A 9 g loudspeaker in a toy's head must be held down on its pads so that it neither buzzes nor lifts when the toy is shaken. Taking the speaker's axis and the front face of its rim as datum, the rim is Ø36 with its back at 1.2 mm, flat from radius 15.3 outward; the Ø16 magnet cup ends at 5.5 mm. Two Ø4.4 bosses with 1.75 mm pilots for ST2.2 screws stand 23.5 mm to either side of the axis and end at 6.1 mm. The solder terminals fill about 6 × 6 mm, centred 11.25 mm from the axis, square to the line of the bosses. The yearly need is 200,000.

Only the rim may be pressed, since the magnet and cone belong to the speaker's working parts. A straight bar across the two bosses can do this with one moulded piece and two foam pads. It is 54 × 7 × 1.6 mm, moulded in ABS, with a Ø2.5 clearance hole at each end.

Lying on the bosses at 6.1 mm, the bar passes 0.6 mm behind the magnet. Two feet, 4.4 mm long, end 0.5 mm short of the back of the rim at 1.2 mm. Their tips are 1.4 × 6 mm and press through foam on the flat, 16.2 to 17.6 mm out along the bar. At 7 mm wide, the bar also stays clear of the terminals, which begin more than 8 mm from the axis.

Feet of 4.9 mm would only touch the rim: nothing presses on it then, and a rim or foot 0.1 mm under size leaves a gap in which the speaker buzzes. So each tip carries a 1 mm pad of soft polyurethane foam with an adhesive back, which is squeezed to 0.5 mm, and still to 0.6 mm where 0.1 mm is missing. A foam that presses with 0.1 MPa at half its thickness gives 0.1 × 1.4 × 6 = 0.84 N per foot, and both feet together about 19 times the speaker's weight of 0.09 N.

One side is flat and the feet taper by 1°, so the mould is a plain cavity parted at the flat side.

The model, in build123d:

```python
"""Speaker strap.

The origin is the middle of the toy's head, not the speaker: the speaker's axis runs along y at x = 0, z = 1.1,
and the front face of its rim lies at y = -36.5. Depths from that face count toward +y.
"""

import math
from build123d import *

PLATE = 1.6  # the bar's thickness
DRAFT = 1  # degrees
PIN_DRAFT = 0.6
CLEAR_D = 2.5
GRILLE_Z = 1.1
SPEAKER_Y, STRAP_Y, STRAP_W, STRAP_SCREW_X = -36.5, -30.4, 7, 23.5
SPEAKER_D = 36
SPEAKER_RIM_H = 0.7
FOAM_T = 0.5  # the pad on each foot: 1 mm of soft foam, squeezed to half


def sin(degrees):
    return math.sin(math.radians(degrees))


def tan(degrees):
    return math.tan(math.radians(degrees))


def across(y):
    """The plane at depth y, seen from behind."""
    return Plane.XZ.offset(-y)


def rect(u0, u1, v0, v1, r=0):
    (u0, u1), (v0, v1) = sorted((u0, u1)), sorted((v0, v1))
    return [(u0, v0, r), (u1, v0, r), (u1, v1, r), (u0, v1, r)]


def around(u, v, w, h, r=0):
    return rect(u - w / 2, u + w / 2, v - h / 2, v + h / 2, r)


def slot(u, v, w, h):
    return around(u, v, w, h, min(w, h) / 2)


def outline(corners, grow=0.0):
    """A closed outline through corners (u, v, radius), moved outward by grow."""
    points, turns = [Vector(u, v) for u, v, _ in corners], []
    for k, (point, (_, _, r)) in enumerate(zip(points, corners)):
        a, b = (points[k - 1] - point).normalized(), (points[(k + 1) % len(points)] - point).normalized()
        half, middle, out = math.degrees(math.acos(a.dot(b))) / 2, (a + b).normalized(), grow if b.cross(a).Z > 0 else -grow
        centre = point + middle * (r / sin(half))
        if r:
            turns.append([centre + (p - centre).normalized() * (r + out) for p in (point + a * (r / tan(half)), point, point + b * (r / tan(half)))])
        else:
            turns.append([point - middle * (out / sin(half))])
    edges = []
    for turn, following in zip(turns, turns[1:] + turns[:1]):
        if len(turn) == 3:
            edges.append(Edge.make_three_point_arc(*turn))
        if (following[0] - turn[-1]).length > 1e-5:
            edges.append(Edge.make_line(turn[-1], following[0]))
    return Wire(edges)


def pad(corners, root, tip, on=across, draft=DRAFT, grow=0.0):
    """A drafted rib, wall or pocket that has this outline at its tip."""
    if not draft:
        return Solid.extrude(Face(on(root) * outline(corners, grow)), on(tip).origin - on(root).origin)
    return Solid.make_loft([on(root) * outline(corners, grow + abs(tip - root) * tan(draft)), on(tip) * outline(corners, grow)], ruled=True)


def post(u, v, d, root, tip, on=across, draft=PIN_DRAFT):
    """A drafted boss or cored hole that is d across at its tip."""
    start, end = (on(w).from_local_coords((u, v, 0)) for w in (root, tip))
    plane, length = Plane(start, x_dir=on(0).x_dir * 0.8 + on(0).y_dir * 0.6, z_dir=end - start), abs(tip - root)
    return Solid.make_cone(d / 2 + length * tan(draft), d / 2, length, plane) if draft else Solid.make_cylinder(d / 2, length, plane)


def hole(u, v, d, start, end, on=across):
    return post(u, v, d, start, end, on, 0)


def both_sides(*shapes):
    return [*shapes, *(shape.mirror(Plane.YZ) for shape in shapes)]


STRAP_SCREWS = [(s * STRAP_SCREW_X, GRILLE_Z) for s in (1, -1)]

rim = SPEAKER_D / 2
with BuildPart() as strap:
    add(pad(slot(0, GRILLE_Z, 2 * STRAP_SCREW_X + STRAP_W, STRAP_W), STRAP_Y, STRAP_Y + PLATE, draft=0))
    add(both_sides(pad(rect(rim - 1.8, rim - 0.4, GRILLE_Z - 3, GRILLE_Z + 3), STRAP_Y, SPEAKER_Y + SPEAKER_RIM_H + 0.5 + FOAM_T)))  # feet, which press on the speaker's rim through foam
    add([hole(x, z, CLEAR_D, STRAP_Y, STRAP_Y + PLATE) for x, z in STRAP_SCREWS], mode=Mode.SUBTRACT)

result = strap.part
```
